- Pulls the moving end of a drag chain along with a robot's carriage.
- Datum: top of the carriage plate; x along the travel, y to the rear. The steel plate is 21 mm thick and ends at x = 142 and y = 130.
- The chain is 64 mm wide, centred at y = 170, with its upper face at z = 21. It ends at x = 165 and continues toward larger x. Its end link has two threads for M4, 36 mm apart at x = 185.
- A cover over the carriage leaves a tunnel from y = 132 to 208, up to z = 30.
- Load: about 20 N of chain weight and 50 N of pull when the carriage accelerates.
- One per robot, 600 a year.

The loads are small and the shape is a step from the plate up to the chain, so I bend it from 2 mm DC01 and zinc plate it.

A foot 46 mm wide lies on the carriage plate under two M5 screws. The sheet then rises 21 mm, inside the plate's rear edge, and turns back over the chain's lane. There it widens to the chain's 64 mm and runs on to x = 205, over the end link. Two 4.5 mm holes take the chain's screws from above.

The upper leaf lies between z = 21 and 23, and with a button head it stays under z = 26, inside the tunnel. At its bend the leaf is 46 × 2 mm. The chain's 20 N acts 46 mm behind it and 70 mm to one side of its middle. That gives 920 / 31 = 30 N/mm² in bending and 1,400 / 61 = 23 N/mm² in torsion, so the leaf needs no rib. The 50 N of pull twists the upright part with 2,300 / 61 = 38 N/mm², which is low too.

CAD program (CadQuery, mm):

```python
"""Tow bracket. Takes the moving end of the traverse chain."""

import cadquery as cq


def grid(us, vs):
    return [(u, v) for u in us for v in vs]


def about(middle, span):
    return middle - span / 2, middle + span / 2


CLEAR = {3: 3.4, 4: 4.5, 5: 5.5, 6: 6.6, 8: 9, 10: 11}  # ISO 273, medium
GUIDE_HEIGHT = 40  # HGR25 rail, HGH25CA block
PEDESTAL_H = 401
BEAM_H = 110
BEAM_TOP = PEDESTAL_H + BEAM_H
SEAT_DEPTH = 2
TRAY_Z = -106
SHEET, BEND_R = 2, 2
TRAVERSE_CHAIN_WIDTH, TRAVERSE_CHAIN_RADIUS = 64, 92
TRAVERSE_CHAIN_Y = 170
CARRIAGE_T = 21
CARRIAGE_Y = (-90, 130)
CARRIAGE_TOP = BEAM_TOP - SEAT_DEPTH + GUIDE_HEIGHT + CARRIAGE_T
TOW_SCREWS, TOW_X, TOW_REACH = grid((104, 128), (108,)), (92, 138), 205

TOW_Z = BEAM_TOP + TRAY_Z + SHEET + 2 * TRAVERSE_CHAIN_RADIUS - CARRIAGE_TOP

step, lane = CARRIAGE_Y[1] - 6, about(TRAVERSE_CHAIN_Y, TRAVERSE_CHAIN_WIDTH)
heel = TOW_SCREWS[0][1] - 10
outer_r = BEND_R + SHEET

# Folded sheet: foot, riser and shelf
folded = (
    cq.Workplane("YZ", origin=(TOW_X[0], 0, 0))
    .moveTo(heel, 0)
    .lineTo(step - outer_r, 0)
    .tangentArcPoint((step, outer_r), relative=False)
    .lineTo(step, TOW_Z - BEND_R)
    .tangentArcPoint((step + BEND_R, TOW_Z), relative=False)
    .lineTo(lane[1], TOW_Z)
    .lineTo(lane[1], TOW_Z + SHEET)
    .lineTo(step + BEND_R, TOW_Z + SHEET)
    .tangentArcPoint((step - SHEET, TOW_Z - BEND_R), relative=False)
    .lineTo(step - SHEET, outer_r)
    .tangentArcPoint((step - outer_r, SHEET), relative=False)
    .lineTo(heel, SHEET)
    .close()
    .extrude(TOW_X[1] - TOW_X[0])
)

# Shelf under the end of the chain
shelf = cq.Workplane("XY", origin=(TOW_X[0], lane[0], TOW_Z)).box(
    TOW_REACH - TOW_X[0], TRAVERSE_CHAIN_WIDTH, SHEET, centered=False
)

carriage_holes = (
    cq.Workplane("XY")
    .pushPoints(TOW_SCREWS)
    .circle(CLEAR[5] / 2)
    .extrude(SHEET)
)
chain_holes = (
    cq.Workplane("XY")
    .workplane(offset=TOW_Z)
    .pushPoints(grid((TOW_REACH - 20,), about(TRAVERSE_CHAIN_Y, 36)))
    .circle(CLEAR[4] / 2)
    .extrude(SHEET)
)

result = folded.union(shelf).cut(carriage_holes).cut(chain_holes)
```
